- Weatherproof wall section at the left-hand corner of a walk-in generator enclosure, 460 mm wide and 2,745 mm high. It holds 75 mm of sound-absorbing wool.
- Datum: outer corner, outer face, foot.
- Next panel: joined at 460 by 6.3 mm screws, 24 mm behind the face, 200, 980, 1,765 and 2,545 up. The neighbour has the pilot holes.
- End wall: its flange lies 75 mm behind the face. Screws at the same heights, 24 mm from the corner, bite into this part.
- Base: M10 threads 25 mm outside the face, at 25, 230 and 435.
- Top rail: M10 thread at 230, 23 mm inside.
- Inner liner: 75 mm behind the face, riveted at 436, at heights 100, 1,372.5 and 2,645.
- The wall is a row of panels whose widths add up their errors.
- Gusts of 240 Pa, driving rain.
- Few aluminium welders, little tooling money.
- 120 a year.

Weatherproof and weld-free is what the brief comes to. The panel is one sheet of 2.5 mm 5052-H32, laser-cut, folded into an open-backed box and painted. It weighs about 13 kg, where steel would weigh some 37.

- The sides fold back 75 mm, which makes room for the wool and stiffens the sheet. A 240 Pa gust on 0.46 × 2.745 m is 303 N, or 104 N·m at mid-height. A flat sheet would reach 217 MPa, past its yield; the box sees about 5 MPa.
- Both sides end in 40 mm lips. The corner lip has 5 mm pilot holes for the end wall's screws, and the other takes the liner's rivets.
- The flange toward the next panel has 7 mm clearance holes, so its screws pull the seam shut.
- The four corners are notched 7 mm for the folds and stay unwelded, so the panel alone doesn't keep driving rain out. Polyurethane sealant, gunned in once the walls stand, must fill the notches and run along the foot and up the groove of each seam.
- The foot turns outward, so its bolts are reached from outside.
- Bolt slots in foot and top ledge are 14 × 20 mm, long side along the wall. They give an M10 bolt 5 mm each way for the row's summed errors.

The part in OpenSCAD (millimetres):

```openscad
// Left corner panel. Its outer flange is the corner of the enclosure; the end wall is screwed to that lip.
// x runs along the wall from the panel's middle, so the brief's corner lies at x = -230; y runs inward from the outer face, z up from the foot.

$fn = 96;
eps = 0.1;

WALL_H = 2745;
SCREW_CLEAR = 7;
SCREW_PILOT = 5;  // thread-forming screws 6.3
RIVET_HOLE = 5;  // blind rivets 4.8
RELIEF = 1.5;  // corner notches reach this far past a bend
FIT_SLOT = [14, 20];  // for the enclosure's M10 bolts, under large washers: it takes up the stack of the panels
SKIN = 2.5;
WALL_D = 75;
LIP = 40;
FOOT = 45;
LEDGE = 60;
PANEL_R = 3;  // the usual punch for 2.5 mm 5052-H32; it keeps the corner notches small
NOTCH = SKIN + PANEL_R + RELIEF;
CORNER_W = 460;
EDGE = 24;  // screws and rivets from a panel's edge
SEAM_Z = [200, 980, WALL_H - 980, WALL_H - 200];
LINER_END = 100;  // rivets from a liner's top and bottom
FOOT_BOLT_OUT = -25;
FOOT_BOLT_END = 25;
RAIL_SCREW_Y = 23;

side = -1;
half = CORNER_W / 2;
rivet_rows = [LINER_END, WALL_H / 2, WALL_H - LINER_END];

// A skin just inside the outline of a 2D shape, with bends of inside radius PANEL_R.
module folded() {
    difference() {
        bent() children();
        offset(delta = -SKIN) bent() children();
    }
}

module bent() {
    offset(r = -PANEL_R) offset(delta = PANEL_R)
        offset(r = PANEL_R + SKIN) offset(delta = -PANEL_R - SKIN)
            children();
}

// Side flanges with return lips, seen from above.
module flange_profile() {
    difference() {
        folded() translate([-half, 0]) square([CORNER_W, WALL_D]);
        translate([LIP - half, WALL_D / 2]) square([CORNER_W - 2 * LIP, WALL_D]);
    }
}

// Ledge, wall and foot, as y and z.
module ledge_foot_profile() {
    over = 20;  // the outline runs on past the sheet's free edges
    intersection() {
        folded() polygon([
            [0, WALL_H], [0, SKIN], [-FOOT - over, SKIN], [-FOOT - over, -over],
            [LEDGE + over, -over], [LEDGE + over, WALL_H]
        ]);
        translate([-FOOT, -1]) square([FOOT + LEDGE, WALL_H + 2]);
    }
}

// An open-backed box: side flanges with return lips; a ledge on top; a foot turned out.
module wall_pan() {
    translate([0, 0, NOTCH])
        linear_extrude(WALL_H - 2 * NOTCH) flange_profile();
    translate([NOTCH - half, 0, 0]) rotate([90, 0, 90])
        linear_extrude(CORNER_W - 2 * NOTCH) ledge_foot_profile();
}

module fit_slot() {
    reach = (FIT_SLOT[1] - FIT_SLOT[0]) / 2;
    translate([0, 0, -eps]) linear_extrude(SKIN + 2 * eps)
        hull() for (x = [-reach, reach])
            translate([x, 0]) circle(d = FIT_SLOT[0]);
}

module seam_holes(side, d) {
    for (z = SEAM_Z)
        translate([side * (half - SKIN / 2), EDGE, z]) rotate([0, 90, 0])
            cylinder(d = d, h = SKIN + 2 * eps, center = true);
}

module lip_holes(side, d, heights) {
    for (z = heights)
        translate([side * (half - EDGE), WALL_D - SKIN / 2, z]) rotate([90, 0, 0])
            cylinder(d = d, h = SKIN + 2 * eps, center = true);
}

difference() {
    wall_pan();

    // Along the panel's foot: one at each seam, and one in the middle
    for (x = [FOOT_BOLT_END - half, 0, half - FOOT_BOLT_END])
        translate([x, FOOT_BOLT_OUT, 0]) fit_slot();

    // Rail slot
    translate([0, RAIL_SCREW_Y, WALL_H - SKIN]) fit_slot();

    seam_holes(-side, SCREW_CLEAR);
    lip_holes(side, SCREW_PILOT, SEAM_Z);
    lip_holes(-side, RIVET_HOLE, rivet_rows);
}
```
